This part joins a pipette's tip socket to its motor and carries 30 N of thrust. Millimetres from tip axis and foot, y rearward, points (x, z):
- Tip flange 22×4.5, underside z 5.5.
- Motor 20 square, face z 101.5, pilot 15, M2 on 16 square.
- Rods of 3, x ±5.5, y −12.8.
- Carriage 21.6 wide, its nose, which enters the socket, 16.8; stops z 25.8 and 98.8; its cross pin, set sideways, z 44.75.
- Hook levers 7 wide, 1.5 pins (±10.4, 23.3), (±11.2, 15.4); 9-long springs from (±13.3, 25.3).
- Abutment, underside z 8.5, top 10.5, lifting 1.6; 9-long springs at x ±6.3, y −7.8.
- Pawl trip edge y 6.2, z 45.7.
- Light guides 1.6 square, (±7.3, 13.2).
- Handle board y 12, screws (0, 30.5), (4.5, 94), sensor (5.4, 31).
- Rear shell y 16, screws (0, 39), (0, 83).
- Front shell y −6, screws (±16.5, 137), foot hole 26.2.

Splashes; 8,000 yearly.

Socket, rods and motor must stay in line under thrust, so one moulding carries them all. PBT with 30% glass is stiff and stands ethanol and grease.

The body is a channel 26.6 mm wide with 1.7 mm walls. It is open to the front, so the carriage goes in there and the mould's core comes out there. A 2.8 mm plate across it carries the motor.

The socket's bore is 22.3 mm, 0.15 mm clear round the flange, with a tapered lead-in. Its rear is walled off, because splashes would otherwise reach the handle board. The lever slots open downward, so the slide that forms the bore forms them too.

A ledge inside the spine trips the pawl; its edge is rounded by 0.4 mm because the pawl slides on it. Posts to the rear take the shell's screws.

The rods' upper seats are cored small and reamed to 3.03 mm for bonding. Holes of 3 mm, drilled through both sides, admit the punch for the cross pin.

The model, in build123d:

```python
"""Chassis."""

import math
from build123d import *

FOOT = 2
PILOT = 1.75
CLEAR = 2.4
BOSS_D = 4.6
EAR_T = 2
HANDLE_Y = 12
HANDLE_SCREWS = [(0, 30.5), (4.5, 94)]
SHELL_SCREWS = [(0, 39), (0, 83)]
POST_TOP = 16
CHASSIS_SCREWS = [(-16.5, 137), (16.5, 137)]
BEAM_Z = 13.2
LIGHT_X = 7.3
LIGHT_W = 1.6
LIGHT_HEAD = (10.2, 11)
HOME_X = 5.4
HOME_Z = 31
HOME_WINDOW = (4.2, 6.6)
FLANGE_D = 22
FLANGE_T = 4.5
BORE_D, SPIGOT_D, RING_D, RING_TOP = FLANGE_D + 0.3, 26, 29, 8.5
HOOK_Z = 5.5
ABUTMENT_T = 2
ABUTMENT_SPRINGS = [(6.3, -7.8), (-6.3, -7.8)]
ABUTMENT_LIFT = HOOK_Z + FLANGE_T + 0.1 - RING_TOP  # a latched flange holds the abutment 0.1 under its stop
ABUTMENT_TOP = RING_TOP + ABUTMENT_T
CHEEK_LOW = ABUTMENT_TOP + ABUTMENT_LIFT
PIN_D = 1.5
FLANGE_PIVOT = (10.4, 23.3)
FLANGE_STOP = (11.2, 15.4)
FLANGE_LEVER_W = 7
FLANGE_HUB = 2
FLANGE_SPRING_X = 13.3
SMALL_SPRING = dict(wire=0.35, outer=3, active_coils=10, free_length=12, fitted_length=9)
SPRING_L, PEG_D, PEG_L = SMALL_SPRING["fitted_length"], 2, 1.5
RESIDUAL = 2
RODS = [(-5.5, -12.8), (5.5, -12.8)]
ROD_D = 3
ROD_SEAT = 3.03
GUIDE_D = 5.8
RAIL_IN, RAIL_OUT, RAIL_Y, RAIL_CORNER, SPINE_TOP, BOSS_Y = 11.6, 13.3, 6, (3.7, 3.3), 131, 6.2
CHEEK_X, CHEEK_TOP, SOCKET_REAR, SLOT_HALF = 8.55, 25.8, 8.6, FLANGE_LEVER_W / 2 + 0.2
MOTOR_Z, PLATE_T, MOTOR_HOLE = 101.5, 2.8, 2.4
PLATE_Z = MOTOR_Z - PLATE_T
MOTOR_PILOT = (15, 1.5)
MOTOR_TAPS = [(x, y) for x in (8, -8) for y in (-8, 8)]
MOTOR_SCREWS = MOTOR_TAPS[::3]
SCREW_Z = 43
SCREW_FOOT = (6, 3.5)
CROSS_PIN_Z, PUNCH_HOLE = SCREW_Z + SCREW_FOOT[1] / 2, 3
PAWL_Z = 40.5
TRIP, TRIP_R, TRIP_MEETS = (3, 4), 0.4, 3.2  # the pawl meets the ledge's edge when its pivot is TRIP_MEETS below that edge and still RESIDUAL above its own home, PAWL_Z
TRIP_Z = PAWL_Z + TRIP_MEETS + RESIDUAL


def tan(degrees):
    return math.tan(math.radians(degrees))


def upright(y):
    """The plane at y, with product x and z as its axes. It faces the front."""
    return Plane.XZ.offset(-y)


def pins(plane, places, d, length, taper=0, mode=Mode.ADD):
    """Round bosses or holes in the part being built."""
    with BuildSketch(plane) as discs:
        with Locations(*places):
            Circle(d / 2)
    extrude(discs.sketch, length, taper=taper, mode=mode)


def pads(plane, places, size, length, taper=0, mode=Mode.ADD):
    """Oblong ribs, pads or pockets in the part being built."""
    with BuildSketch(plane) as oblongs:
        with Locations(*places):
            Rectangle(*size)
    extrude(oblongs.sketch, length, taper=taper, mode=mode)


def both_sides(x, y):
    return [(-x, y), (x, y)]


def channel(wall, front):
    """The chassis channel's section, wall inside its outer face, from y = front."""
    x, y, (wide, deep) = RAIL_OUT - wall, HANDLE_Y - wall, (size - 0.6 * wall for size in RAIL_CORNER)
    half = [(x + (-RAIL_Y - front) * tan(0.6), front), (x - (4.5 + RAIL_Y) * tan(0.6), 4.5), (x - 0.75, y - deep), (x - wide, y)]
    return half + [(-u, v) for u, v in half[::-1]]


def socket_room():
    """The room between the cheeks, shut at the rear against splashes. It widens downward."""
    half = [(CHEEK_X, -15), (CHEEK_X, RAIL_Y), (CHEEK_X - 2.2, SOCKET_REAR)]
    with BuildPart() as room:
        with BuildSketch(Plane.XY.offset(CHEEK_TOP)):
            Polygon(*half, *((-u, v) for u, v in half[::-1]), align=None)
        extrude(amount=CHEEK_LOW - CHEEK_TOP, taper=-0.55)
    return room.part


def lever_slots():
    """The room of the flange levers and their springs, which opens downward."""
    with BuildPart() as slots:
        pads(Plane.XY.offset(FLANGE_PIVOT[1] + FLANGE_HUB + SPRING_L), both_sides(12, 0), (8, 2 * SLOT_HALF - 0.25), -40, -0.55)
    return slots.part


def over_ring():
    """The room over the socket's ring, which widens to the rear for draft."""
    with BuildPart() as room:
        pads(upright(-RAIL_Y), [(0, RING_TOP + 1)], (60, 2), -35, -0.6)
    return room.part


drilled = True

wall, pad_z = RAIL_OUT - RAIL_IN, FLANGE_PIVOT[1] + FLANGE_HUB + SPRING_L
lug_z, ear_z = ABUTMENT_TOP + SPRING_L, CHASSIS_SCREWS[0][1]
plate_under = Plane((0, 0, PLATE_Z), z_dir=(0, tan(0.6), 1))
with BuildPart() as room:
    with BuildSketch(Plane.XY.offset(CHEEK_TOP)):
        Polygon(*channel(wall, -20), align=None)
    extrude(amount=MOTOR_Z - CHEEK_TOP)
    split(bisect_by=plate_under, keep=Keep.BOTTOM)
with BuildPart() as apron:
    front = RODS[0][1] - GUIDE_D / 2 + 0.1
    with BuildSketch(Plane.XY.offset(PLATE_Z)):
        half = [(RAIL_IN, -RAIL_Y), (RAIL_IN - 0.8, -10.5), (7.4, front + 0.7), (5.8, front)]
        Polygon(*half[::-1], *((-u, v) for u, v in half), align=None)
    extrude(amount=PLATE_T)
    split(bisect_by=plate_under)
with BuildPart() as ring:
    pins(Plane.XY.offset(FOOT + 0.5), [(0, 0)], SPIGOT_D, -FOOT - 0.3)
    pins(Plane.XY.offset(RING_TOP), [(0, 0)], RING_D, FOOT + 0.5 - RING_TOP, 1)
    pins(Plane.XY.offset(RING_TOP), RODS, GUIDE_D, FOOT + 0.5 - RING_TOP, 1)
    add(over_ring(), mode=Mode.SUBTRACT)
with BuildPart() as trip:
    pads(upright(BOSS_Y), [(0, TRIP_Z - TRIP[1] / 2)], TRIP, BOSS_Y - HANDLE_Y + wall, -0.6)
    fillet(trip.faces().sort_by(Axis.Y)[0].edges().sort_by(Axis.Z)[-1], TRIP_R)
with BuildPart() as chassis:
    # channel and motor plate
    with BuildSketch(Plane.XY.offset(ear_z + 3)):
        Polygon(*channel(0, -RAIL_Y), align=None)
    extrude(amount=ear_z + 3.3 - RING_TOP, dir=(0, 0, -1))
    add(room.part, mode=Mode.SUBTRACT)
    with BuildSketch(Plane.XY.offset(MOTOR_Z)):
        Polygon(*channel(wall, -20), align=None)
    extrude(amount=45, taper=-0.55, mode=Mode.SUBTRACT)
    pads(upright(0), [(0, SPINE_TOP + 10)], (30, 20), -15, -1, Mode.SUBTRACT)
    add(apron.part)
    pins(Plane.XY.offset(MOTOR_Z), [(0, 0)], MOTOR_PILOT[0] + 0.1, -PLATE_T - 0.2, mode=Mode.SUBTRACT)
    pins(Plane.XY.offset(MOTOR_Z), MOTOR_SCREWS, MOTOR_HOLE, -PLATE_T - 0.2, mode=Mode.SUBTRACT)
    pads(upright(-RAIL_Y), both_sides(RAIL_IN + 4.2, ear_z), (7.2, 6), -EAR_T)
    pins(upright(-RAIL_Y), CHASSIS_SCREWS, CLEAR, -EAR_T, mode=Mode.SUBTRACT)
    # posts for the rear shell, bosses for the handle board, trip ledge for the pawl, window for the home sensor
    pins(upright(POST_TOP), SHELL_SCREWS, BOSS_D, POST_TOP - HANDLE_Y, -1)
    pins(upright(BOSS_Y), HANDLE_SCREWS, BOSS_D, BOSS_Y - HANDLE_Y + wall, -1)
    add(trip.part)
    pins(upright(RAIL_Y), SHELL_SCREWS + HANDLE_SCREWS, PILOT, -11, mode=Mode.SUBTRACT)
    pads(upright(HANDLE_Y - wall), [(HOME_X, HOME_Z)], HOME_WINDOW, -wall, mode=Mode.SUBTRACT)
    # tip socket: cheeks, ring, spigot and bore
    pads(upright(0), [(0, CHEEK_LOW / 2)], (BORE_D + 0.1, CHEEK_LOW), RAIL_Y, mode=Mode.SUBTRACT)
    add(socket_room(), mode=Mode.SUBTRACT)
    add(ring.part)
    pins(Plane.XY.offset(CHEEK_LOW), [(0, 0)], BORE_D, -CHEEK_LOW, -0.55, Mode.SUBTRACT)
    pins(Plane.XY.offset(1.4), [(0, 0)], BORE_D, -1.4, -35, Mode.SUBTRACT)
    # from the rear: cored corners, and pockets and windows for the light guides
    pads(upright(RAIL_Y), both_sides(CHEEK_X + 4.3, (CHEEK_LOW + CHEEK_TOP) / 2), (6, CHEEK_TOP - CHEEK_LOW - 3), -7, -1, Mode.SUBTRACT)
    pads(upright(LIGHT_HEAD[0]), both_sides(LIGHT_X + 1.9, BEAM_Z), (6, 4), -3, -1, Mode.SUBTRACT)
    pads(upright(LIGHT_HEAD[0]), both_sides(LIGHT_X, BEAM_Z), (LIGHT_W + 0.08, LIGHT_W + 0.08), 5, mode=Mode.SUBTRACT)
    # seats and pegs of the springs
    pads(upright(-RAIL_Y), both_sides(FLANGE_SPRING_X, pad_z + 1.2), (2 * (FLANGE_SPRING_X - RAIL_IN), 2.4), -RAIL_Y - 2, 0.6)
    add(lever_slots(), mode=Mode.SUBTRACT)
    pins(Plane.XY.offset(pad_z - PEG_L), both_sides(FLANGE_SPRING_X, 0), PEG_D, PEG_L + 1)
    pads(upright(-RAIL_Y), both_sides(ABUTMENT_SPRINGS[0][0] + 1.7, lug_z + 1.2), (7, 2.4), 3.6)
    pins(Plane.XY.offset(lug_z), ABUTMENT_SPRINGS, PEG_D, -PEG_L)
    pins(upright(-RAIL_Y), both_sides(*FLANGE_PIVOT) + both_sides(*FLANGE_STOP), PIN_D, -2 * RAIL_Y, mode=Mode.SUBTRACT)
    pins(Plane.XY, RODS, ROD_D + 0.05, RING_TOP + 1, mode=Mode.SUBTRACT)
    if drilled:  # the rods' upper seats, and holes for the punch and anvil that set the screw's cross pin
        pins(Plane.XY.offset(MOTOR_Z), RODS, ROD_SEAT, -PLATE_T, mode=Mode.SUBTRACT)
        pins(Plane.YZ.offset(-RAIL_OUT), [(0, CROSS_PIN_Z)], PUNCH_HOLE, 2 * RAIL_OUT, mode=Mode.SUBTRACT)

result = chassis.part
```
